Under a drone's hub hang four posts, 5 mm across, whose lower ends take M3 screws at (±38, ±38) mm from the centre; this part closes them off below and carries a battery of 150 x 50 x 50 mm and 0.75 kg on top, held by 20 mm hook-and-loop straps, with a 0.5 kg camera tied on underneath. Jolts of 3 g make 37 N in any direction, the machine flies outdoors in dry weather, every gram counts against flight time, and the yearly need is 400.

A flat plate does this job, so I laser-cut it from 1.5 mm 7075-T6 and need no bends. It is 86 mm square, which leaves 5 mm from each screw's axis to the edge. The battery lies between the posts, 71 mm apart face to face, and overhangs at both ends.

Four windows of 24 x 20 mm take out weight and give places to tie the camera. Four slots of 24 x 4 mm near two edges pass a 20 mm strap; a strap can also go round the whole plate.

The weakest line runs across two windows, where 38 mm of width remains. With 37 N at the centre the moment there is 18.5 x 32 = 592 N mm, over 14.25 mm³, or 42 MPa. Corners in the windows have a 4 mm radius.

The part in FreeCAD (millimetres):

```python
"""Battery tray."""

import FreeCAD as App
import Part
from FreeCAD import Vector

THIN = 1.5
M3_CLEAR = 3.2
CORNER_POST = 38
TRAY = 86
TRAY_SLOT_X, TRAY_SLOT = 20.5, (24, 4)
TRAY_WINDOW_AT, TRAY_WINDOW = (16, 16), (24, 20)
QUADRANTS = [(1, 1), (-1, 1), (-1, -1), (1, -1)]


def four(x, y):
    return [(sx * x, sy * y) for sx, sy in QUADRANTS]


def rounded_plate(length, width, radius, x=0, y=0):
    plate = Part.makeBox(length, width, THIN, Vector(x - length / 2, y - width / 2, 0))
    upright = [e for e in plate.Edges if e.BoundBox.ZLength > THIN / 2]
    return plate.makeFillet(radius, upright)


CORNER_POSTS = four(CORNER_POST, CORNER_POST)

tray = rounded_plate(TRAY, TRAY, 2)
cutouts = [rounded_plate(*TRAY_SLOT, 1, x, y) for x, y in four(TRAY_SLOT_X, CORNER_POST)]
cutouts += [rounded_plate(*TRAY_WINDOW, 4, x, y) for x, y in four(*TRAY_WINDOW_AT)]
cutouts += [Part.makeCylinder(M3_CLEAR / 2, THIN, Vector(x, y, 0)) for x, y in CORNER_POSTS]

result = tray.cut(cutouts)
Part.show(result)
```
